Eighty times a year a servo motor of 8.2 kg must be hung in an iron pedestal so that its toothed belt can be tightened. Measured from the motor's axis, the pedestal's face has M8 threads 80 mm to each side, 56 mm above and 52 mm below, round an opening 140 mm wide; the motor, 130 mm square, comes from behind with a spigot of 110 × 6 mm and a 12 mm flange drilled for M8 on a 145 mm circle, and it must shift 3 mm up and down. The belt draws it upward with at least 21.5 N m / 47.7 mm = 450 N at peak torque, a sheet-metal opening leaves room for 93 mm to each side, 81 mm above and 69 mm below, and a steel bar crosses 70 mm below.

The motor fits through the pedestal's opening but cannot reach its threads, so a plate bridges the two and also serves as the belt's adjuster.

- Bore: 110 mm right through, which centres the motor's spigot.
- Motor threads: four M8 on 145 mm. A 20 mm screw passes the flange and holds 8 mm deep, one diameter, which is enough in steel.
- Slots: four, 9 mm wide and 15 mm long, stand upright over the pedestal's threads and give 3 mm each way. Friction keeps the setting: 450 N / (4 × 0.15) = 750 N of clamping force per screw, which M8 gives easily.
- Outline: 180 mm wide, 78 mm up and 66 mm down. Lowered by 3 mm, the plate just reaches the sheet's edge and still clears the bar by 1 mm.
- Thickness: 12 mm, which holds the whole spigot.

Bore, threads and slots set the belt's alignment, so they are milled together from C45. The plate is then blackened.

The model, in build123d:

```python
"""Motor plate."""

import math
from build123d import *

PEDESTAL_HALF = 90
MOTOR_PLATE_T, MOTOR_PLATE_UP, MOTOR_PLATE_SLOTS = 12, (-66, 78), [(x, y) for x in (-80, 80) for y in (-52, 56)]
SERVOS = {130: (145, 9, 110, 6, 12, 22, 55, 8, 192, 90), 80: (90, 6.6, 70, 3, 8, 19, 35, 6, 112, 76)}  # circle, hole, spigot and its height, flange, shaft and its length, key, body, encoder
ADD, CUT = Mode.ADD, Mode.SUBTRACT
X, Y, Z = Vector(1, 0, 0), Vector(0, 1, 0), Vector(0, 0, 1)
ORIGIN = [(0, 0, 0)]


def circle_of(d, z=0, count=4, start=45, at=(0, 0)):
    turns = [math.radians(start + 360 * k / count) for k in range(count)]
    return [(at[0] + d / 2 * math.cos(a), at[1] + d / 2 * math.sin(a), z) for a in turns]


def aim(at, way, across=None):
    """A place whose z points along way."""
    return Plane(origin=at, z_dir=way, x_dir=across or (Y if abs(Vector(way).X) > 0.9 else X - Vector(way) * Vector(way).X)).location


def boss(d, length, places=ORIGIN, way=Z, mode=ADD):
    with Locations(*[aim(p, way) for p in places]):
        Cylinder(d / 2, length, align=(Align.CENTER, Align.CENTER, Align.MIN), mode=mode)


def drill(d, depth, places=ORIGIN, way=Z):
    boss(d, depth, places, way, CUT)


def outline(corners):
    """A sketch through corners (u, v) or (u, v, radius)."""
    points = [c[:2] for c in corners]
    turn = sum(a[0] * b[1] - b[0] * a[1] for a, b in zip(points, points[1:] + points[:1]))
    with BuildSketch(mode=Mode.PRIVATE) as shape:
        Polygon(*(points if turn > 0 else points[::-1]), align=None)
        for u, v, radius in (c for c in corners if len(c) > 2):
            fillet(shape.vertices().sort_by_distance((u, v, 0))[0], radius)
    return shape.sketch


def symmetric(half):
    return outline(half + [(-c[0], *c[1:]) for c in reversed(half)])


def slot(length, width, at=(0, 0), angle=0):
    with BuildSketch(mode=Mode.PRIVATE) as shape:
        with Locations(at):
            SlotOverall(length, width, rotation=angle)
    return shape.sketch


def prism(sketch, start, end, plane=Plane.XY, mode=ADD):
    extrude(plane.offset(start) * sketch, amount=end - start, dir=plane.z_dir, mode=mode)


circle, _, spigot = SERVOS[130][:3]
with BuildPart() as plate:
    prism(symmetric([(PEDESTAL_HALF, y, 4) for y in MOTOR_PLATE_UP]), 0, MOTOR_PLATE_T)
    drill(spigot, MOTOR_PLATE_T)  # servo 130 input
    drill(8, MOTOR_PLATE_T, circle_of(circle))  # M8
    for at in MOTOR_PLATE_SLOTS:
        prism(slot(15, 9, at, 90), 0, MOTOR_PLATE_T, mode=CUT)  # belt take-up

result = plate.part
```
